On a rotating trowel arm, this part joins the arm to its blade and lets a fitter set the blade's reach and angle.

Requirements:
- The arm ends in a round knuckle, 30 mm across, bored for an M8 bolt. The part lies flat against its end face.
- The blade's rib has a hole for a second M8 bolt, parallel to the first. That bolt's head is on the knuckle's side and needs room for a socket. Toward the pipe wall, the blade's inner face runs 11 mm from this bolt's axis, and it reaches across the knuckle.
- The blade must be able to shift at least 30 mm toward or from the pipe wall, tilt freely, and stay where it is clamped.
- A snagged blade sees up to 250 N, acting as far as 109 mm from the part's middle plane.
- It is splashed with mortar and washed daily.
- Twelve a year.

Two bolts in a plain link give both settings: turning the link about the knuckle moves the blade in or out, and the second bolt tilts it. No slots or teeth are needed, so the part is a single laser cut in S235, zinc plated.

The holes are 9 mm, 38 mm apart. Between knuckle and bolt head that leaves about 15 mm for a socket. The blade's side is tighter: a socket 18 mm across clears the blade by 2 mm. The link reaches furthest when it points straight at the wall. A swing of 82° from there draws the blade in by 38 × (1 − cos 82°) = 33 mm, less about 2 mm for the pipe's curve. It must swing forward, the way the arm turns; swung back that far, the blade would strike the knuckle.

The big end has a radius of 14 mm, just inside the knuckle's edge, for a wide clamping face. The small end has 10 mm.

Thickness follows from the snag: 250 × 109 = 27 N m. Through the small end's hole, 11 mm of width remain. At 8 mm thick the bending stress is about 232 MPa, right at the steel's 235 yield; 6 mm would bend. A full snag may leave even this one slightly bent, which I accept for a cheap piece that is easily replaced.

The part in build123d (millimetres):

```python
"""Blade holder. Its two bolts set the blade's reach and angle."""

import math
from build123d import *

CLEAR = {4: 4.5, 5: 5.5, 6: 6.6, 8: 9, 10: 11, 12: 13.5, 14: 15.5}
KNUCKLE_D = 30
LINK_L = 38
LINK_T = 8

big, small = KNUCKLE_D / 2 - 1, 10
lean = math.degrees(math.acos((big - small) / LINK_L))
with BuildPart() as link:
    with BuildSketch():
        with BuildLine():
            heel = CenterArc((0, 0), big, lean, 360 - 2 * lean)
            toe = CenterArc((LINK_L, 0), small, -lean, 2 * lean)
            Line(heel @ 1, toe @ 0)
            Line(toe @ 1, heel @ 0)
        make_face()
        with Locations((0, 0), (LINK_L, 0)):
            Circle(CLEAR[8] / 2, mode=Mode.SUBTRACT)
    extrude(amount=LINK_T)

result = link.part
```
